A gate driver board is screwed to contacts on a power module. Each contact leads from its M4 screw down to a bond wire. Heights are above the module's base; "inward" is from the screw's axis toward the module's middle.

- Contact face for the board at 26 mm, held by an M4 screw at 2 N·m.
- A square nut, 7 mm wide, lies below with its top at 24.8 mm. It is dropped in from above after the contact is fixed, and must then be kept in.
- A plastic tower holds the contact up to 24.2 mm, with its upright part 8.5 mm inward. The tower ends 4.8 mm outward of the axis.
- The next contact is 11 mm away, side by side.
- A 0.4 mm wire is bonded on a level face at 8.9 mm, 11.5 to 13.6 mm inward.
- Pulses of some amperes; 350,000 a year.

The nut has to enter from above and then be trapped, so the contact stands upright at first and is folded over the nut later. That needs a metal that bends sharply: soft brass C260, 1 mm thick, with a 1 mm inner radius. It comes off a progressive die and is nickel plated.

The strip is 8.2 mm wide, leaving 2.8 mm to its neighbour. A window 3 mm wide through the fold leaves 5.2 mm of metal to bend, so the fold needs less force and comes at the right line. The window starts at 24.6 mm, above the plastic.

The tab has a 4.5 mm hole and ends 4.5 mm past the axis, inside the tower's edge. At the bottom the strip narrows to 4 mm and turns inward as a level tail, 13.8 mm from the axis, for the wire.

The model, in CadQuery:

```python
"""Signal terminal. Moulded into the frame upright, then folded over its nut; z is the screw's axis."""

from math import radians
import cadquery as cq

SIGNAL_X, SIGNAL_Z, SIGNAL_W, SIGNAL_T, SIGNAL_R, SIGNAL_HOLE = 36.8, 26, 8.2, 1, 1, 4.5
SIGNAL_LEG_X, SIGNAL_TIP_X, SIGNAL_TIP_R, WINDOW_W, WINDOW_L, SILL_Z = 28.3, 41.3, 2, 3, 3.2, 24.6
TAIL_W, TAIL_X, TAIL_Z, WAIST_Z = 4, 23, 8.9, 12  # the tail is bent inward as a pad for a bond wire


def unfolded_z(x):
    """The height at which the place x of a signal tab stands before the tab is folded."""
    return SIGNAL_Z - SIGNAL_T / 2 + (radians(90) - 2) * (SIGNAL_R + SIGNAL_T / 2) + x - SIGNAL_LEG_X


folded = True

leg, low, high = SIGNAL_LEG_X - SIGNAL_X, TAIL_Z - SIGNAL_T / 2, SIGNAL_Z - SIGNAL_T / 2
tip = (SIGNAL_TIP_X - SIGNAL_X, high) if folded else (leg, unfolded_z(SIGNAL_TIP_X))
lintel = unfolded_z(SIGNAL_LEG_X - SIGNAL_T / 2 + WINDOW_L)

# the two sides of the strip, from the tail to the tip
t = SIGNAL_T / 2
front = [(TAIL_X - SIGNAL_X, low - t), (leg + t, low - t)]
back = [(TAIL_X - SIGNAL_X, low + t), (leg - t, low + t)]
bends = [(front[1], SIGNAL_R + SIGNAL_T), (back[1], SIGNAL_R)]
if folded:
    front += [(leg + t, high - t), (tip[0], high - t)]
    back += [(leg - t, high + t), (tip[0], high + t)]
    bends += [(front[2], SIGNAL_R), (back[2], SIGNAL_R + SIGNAL_T)]
else:
    front.append((leg + t, tip[1]))
    back.append((leg - t, tip[1]))

terminal = cq.Workplane("XZ").polyline(front + back[::-1]).close().extrude(SIGNAL_W / 2, both=True)
for (x, z), radius in bends:
    terminal = terminal.edges(cq.selectors.NearestToPointSelector((x, 0, z))).fillet(radius)
terminal = terminal.edges(
    cq.selectors.NearestToPointSelector((tip[0], -SIGNAL_W / 2, tip[1]))
    + cq.selectors.NearestToPointSelector((tip[0], SIGNAL_W / 2, tip[1]))
).fillet(SIGNAL_TIP_R)

# the narrow tail
terminal = terminal.cut(
    cq.Workplane("XY")
    .pushPoints([(leg, -TAIL_W), (leg, TAIL_W)])
    .rect(2 * SIGNAL_W, TAIL_W)
    .extrude(WAIST_Z)
)

# window through the fold
terminal = terminal.cut(
    cq.Workplane("XY", origin=(leg - SIGNAL_T / 2, 0, SILL_Z))
    .rect(2 * WINDOW_L, WINDOW_W)
    .extrude(lintel - SILL_Z)
)

if folded:
    hole_plane = cq.Workplane("XY", origin=(0, 0, high))
else:
    hole_plane = cq.Workplane("YZ", origin=(leg, 0, unfolded_z(SIGNAL_X)))
terminal = terminal.cut(hole_plane.circle(SIGNAL_HOLE / 2).extrude(SIGNAL_T, both=True))

result = terminal
```
